Titrant leaves a 10 mL glass burette at the top, through the part I'd like you to design. It closes the cylinder's neck and connects it to a tube. Users take it off to clean the glass, with 2 N m at most.

Heights are from the neck's ground rim. The rim is 12 mm across with a 6 mm bore. A GL14 thread, 14 x 2.5 mm, runs from 5 to 13 mm below it. An O-ring, 6 mm bore and 1.5 mm cord, seals on the rim. The cylinder can be turned in its seat while its lock ring is loose.

The tube is 3 mm outside with a 1.5 mm bore. It leaves horizontally, 6.5 mm above the rim, toward a valve 59 mm behind. Its M6 fitting presses a ferrule on a flat floor 8.5 mm deep.

Pressure reaches 2 bar. The liquid is methanol with iodine and sulphur dioxide, dosed in microlitres, so trapped volume matters. A cover leaves 22 mm round the axis and 14 mm above the rim. 1,000 are needed each year.

Everything the titrant touches here must stand iodine and sulphur dioxide in methanol, so the head is PTFE, turned from bar with the side port drilled afterwards.

It is a plain cap, 24 mm across and 25 mm high. The skirt reaches 12 mm down the neck and engages 7 mm of its thread, nearly three turns. Above the thread a 12.4 mm bore centres it on the 12 mm rim.

The O-ring lies in a recess 9.2 mm across and 1.15 mm deep. The head screws down until PTFE meets glass, which sets the squeeze at 0.35 mm of 1.5, or 23%. It must be tightened by finger only, to about 0.5 N m. With friction of 0.1 that presses some 300 N on the 47 mm² of contact, or 6 MPa. 2 N m would give 25 MPa, and PTFE yields at about 10, so the glass would sink in and the squeeze would grow. At 2 bar the lift is 0.2 x 66 = 13 N, little for that thread.

The thread can stop with the port facing any way. With the lock ring loose, the user turns the glass and head together until the port faces the valve, then tightens the ring and connects the tube.

The passage is 1.5 mm, the same as the tube's bore. It goes up to the port's height and turns straight back to the port's floor, so it holds 1.77 x 8.9 = 16 µL. The space inside the O-ring adds up to 28 x 1.15 = 32 µL. The top is 13 mm above the rim, at least 1 mm under the cover.

The part in build123d (millimetres):

```python
"""Cylinder head. GL14, with a gland for the O-ring on the cylinder's ground rim"""

from build123d import *

CUT = Mode.SUBTRACT
HEAD_R = 12
HEAD_PORT = 6.5
PASSAGE = 1.5
PORT_DEEP = 8.5
PORT_THREAD = 7


def spun(skin):
    """A round body from the (r, z) corners of its skin, bottom to top; a third number rounds a corner."""
    corners = [(0, skin[0][1])] * bool(skin[0][0]) + [c[:2] for c in skin] + [(0, skin[-1][1])] * bool(skin[-1][0])
    with BuildPart() as body:
        with BuildSketch(Plane.XZ) as section:
            Polygon(*corners, align=None)
            for r, z, radius in (c for c in skin if len(c) == 3):
                fillet(section.vertices().sort_by_distance((r, z, 0))[0], radius)
        revolve(axis=Axis.Z)
    return body.part


def rod(d, z0, z1, x=0, y=0):
    return Pos(x, y, min(z0, z1)) * Solid.make_cylinder(d / 2, abs(z1 - z0))


FLIP = Rot(180, 0, 0)
TO_REAR = Rot(-90, 0, 0)


def tapped(d, core, thread, deep):
    """A blind tapped or reamed hole from Z = 0 downward, with a flat floor."""
    return spun([(core / 2, -deep), (core / 2, -thread), (d / 2, -thread), (d / 2, 0)])


HEAD_SKIRT = 12
HEAD_THREAD = 8.2
HEAD_CRESTS = 12.4
HEAD_GLAND = (9.2, 1.15)
CYLINDER_HEAD = [(HEAD_R - 0.5, -HEAD_SKIRT), (HEAD_R, 0.5 - HEAD_SKIRT), (HEAD_R, 12), (HEAD_R - 1, 13)]


def port(deep, passage=PASSAGE):
    """M6 flat-floor port from Z = 0 downward, and its passage."""
    return [tapped(6, 5, PORT_THREAD, PORT_DEEP), rod(passage, -deep, 0)]


with BuildPart() as head:
    add(spun(CYLINDER_HEAD))
    add([Pos(0, 0, -HEAD_SKIRT) * FLIP * tapped(14, HEAD_CRESTS, HEAD_THREAD, HEAD_SKIRT), rod(HEAD_GLAND[0], 0, HEAD_GLAND[1]), rod(PASSAGE, 0, HEAD_PORT + 1)], mode=CUT)
    add([Pos(0, HEAD_R, HEAD_PORT) * TO_REAR * cut for cut in port(HEAD_R)], mode=CUT)

result = head.part
```
